This part holds an alarm panel's lamps and buttons behind a window in the steel front. Datum: centre of the mounting plane, z towards the user, mm.

- **Mounting:** four M4-threaded pillars, 7 across flats, tops at (±99, ±40, 0).
- **Circuit board:** 172 × 92 × 1.6, front at z 3; 3.2 holes at (±80, ±40), (−52.55, −9.7), (−29.85, −9.7).
- **Lamps:** 30, diameter 5, with 5.8 collars up to z 7.5. Eight columns at 9.15 pitch centred on x −41.2, and one at x 74.5, all at y 28.5 and 18.5. Two columns of six from y 28.5 down at pitch 10, at x 7 and 39.5.
- **Buttons:** six, 3 × 2, pitch 22.7, centred at (−41.2, −9.7). Caps 10.2; their 14 flanges stop at z 8.75.
- **Front:** takes a 177 × 97 × 0.25 film; steel begins at z 14.2.

A 100 N jab on a button pulls the board backwards. It sits over powered circuits, so it must resist burning. 4,000 a year.

Thirty-six sleeved openings and six screw points in one piece call for a moulding. I choose flame-retardant ABS because of the powered circuits behind.

The body is an open-backed tray, 182 × 102 × 13 mm, with 2 mm walls and 1° draft. The board fits inside with about 3 mm all round, and the film's face stays 0.95 mm behind the steel. A 2.5 mm flange, 212 × 108 mm, reaches the pillars; its 5 mm holes leave M4 screws some play.

Sleeves with 1.2 mm walls run back from the face to z 8.75. They guide each button over 4.25 mm in a 10.6 mm bore and stop its flange. The lamp wells are 5.3 mm and end clear of the collars.

Six 6 mm bosses with 2.3 mm pilots, 8.6 mm deep, take tapping screws through the board. Two stand among the buttons, one 16 mm from each centre, to hold the board close to a jab.

The model, in FreeCAD:

```python
"""Carrier."""

import math

import FreeCAD as App
import Part
from FreeCAD import Vector

KEYPAD_X, KEYPAD_Y, KEY_PITCH = -41.2, -9.7, 22.7
LED_TOP, LED_ROW, ZONE_PITCH, STATUS_X, FIRE_X = 28.5, 10, 9.15, (7, 39.5), 74.5
ZONES = 8
KEYS = [(KEYPAD_X + i * KEY_PITCH, KEYPAD_Y + j * KEY_PITCH) for j in (0.5, -0.5) for i in (-1, 0, 1)]
ZONE_X = [KEYPAD_X + (i - (ZONES - 1) / 2) * ZONE_PITCH for i in range(ZONES)]
STATUS = [(x, LED_TOP - i * LED_ROW) for x in STATUS_X for i in range(6)]
RED = [(x, LED_TOP) for x in ZONE_X] + [(FIRE_X, LED_TOP - i * LED_ROW) for i in range(2)]
YELLOW = [(x, LED_TOP - LED_ROW) for x in ZONE_X] + STATUS[:6] + STATUS[8:]
GREEN = STATUS[6:8]
LEDS = RED + YELLOW + GREEN
LED_HOLE = 5.3
BUTTON_HOLE = 10.6
BUTTON_WALL = 1.2
KEY_PLAY = 0.25
SWITCH_H = 4.3
CARRIER_W, CARRIER_H, CARRIER_D, CARRIER_R, WALL, DRAFT = 182, 102, 13, 5, 2, 1
FLANGE_W, FLANGE_H, FLANGE_T, FLANGE_HOLE, SLEEVE_WALL = 212, 108, 2.5, 5, 1.2
BOSS_D, PILOT_D, PILOT_DEPTH = 6, 2.3, 8.6
DISPLAY_TOP = 3
BOSSES = [(x, y) for x in (-80, 80) for y in (-40, 40)] + [(KEYPAD_X + i * KEY_PITCH, KEYPAD_Y) for i in (-0.5, 0.5)]
SLEEVE_Z = DISPLAY_TOP + SWITCH_H + KEY_PLAY + BUTTON_WALL
PILLAR_X = 99
PILLAR_Y = 40
PILLARS = [(x, y) for x in (-PILLAR_X, PILLAR_X) for y in (-PILLAR_Y, PILLAR_Y)]


def rounded_outline(width, height, radius, z):
    x, y = width / 2 - radius, height / 2 - radius
    centres = [Vector(x, y, z), Vector(-x, y, z), Vector(-x, -y, z), Vector(x, -y, z)]
    arcs = [Part.makeCircle(radius, centre, Vector(0, 0, 1), 90 * i, 90 * (i + 1))
            for i, centre in enumerate(centres)]
    edges = []
    for arc, following in zip(arcs, arcs[1:] + arcs[:1]):
        edges += [arc, Part.makeLine(arc.Vertexes[-1].Point, following.Vertexes[0].Point)]
    return Part.Wire(edges)


def rounded_block(width, height, radius, depth):
    inset = depth * math.tan(math.radians(DRAFT))
    bottom = rounded_outline(width, height, radius, 0)
    top = rounded_outline(width - 2 * inset, height - 2 * inset, radius - inset, depth)
    return Part.makeLoft([bottom, top], True, True)


def drafted_pin(x, y, z, diameter, depth, draft):
    radius = diameter / 2
    return Part.makeCone(radius, radius + depth * math.tan(math.radians(draft)), depth, Vector(x, y, z))


def edges_at(shape, width, height, z):
    """Edges centred at height z, within width by height."""
    found = []
    for edge in shape.Edges:
        centre = edge.CenterOfMass
        if abs(centre.x) < width / 2 and abs(centre.y) < height / 2 and abs(centre.z - z) < 0.01:
            found.append(edge)
    return found


def carrier_outside():
    body = rounded_block(CARRIER_W, CARRIER_H, CARRIER_R, CARRIER_D)
    body = body.makeFillet(WALL, edges_at(body, CARRIER_W, CARRIER_H, CARRIER_D))
    flange = rounded_block(FLANGE_W, FLANGE_H, CARRIER_R, FLANGE_T)
    outside = body.fuse(flange).removeSplitter()
    # the corner where the carrier rises from the flange
    foot = edges_at(outside, CARRIER_W + 2, CARRIER_H + 2, FLANGE_T)
    return outside.makeFillet(WALL / 2, foot)


under = CARRIER_D - WALL
carrier = carrier_outside().cut(
    rounded_block(CARRIER_W - 2 * WALL, CARRIER_H - 2 * WALL, CARRIER_R - WALL, under))

# button guides, LED wells and screw bosses
for places, bore, outside, z, depth in (
        (KEYS, BUTTON_HOLE, BUTTON_HOLE + 2 * SLEEVE_WALL, SLEEVE_Z, CARRIER_D - SLEEVE_Z),
        (LEDS, LED_HOLE, LED_HOLE + 2 * SLEEVE_WALL, SLEEVE_Z, CARRIER_D - SLEEVE_Z),
        (BOSSES, PILOT_D, BOSS_D, DISPLAY_TOP, PILOT_DEPTH)):
    carrier = carrier.fuse([drafted_pin(x, y, z, outside, under - z, DRAFT) for x, y in places])
    carrier = carrier.cut([drafted_pin(x, y, z, bore, depth, -DRAFT / 2) for x, y in places])

carrier = carrier.removeSplitter()
carrier = carrier.makeFillet(WALL / 4, edges_at(carrier, CARRIER_W, CARRIER_H, under))

result = carrier.cut(
    [Part.makeCylinder(FLANGE_HOLE / 2, FLANGE_T, Vector(x, y, 0)) for x, y in PILLARS])
Part.show(result)
```
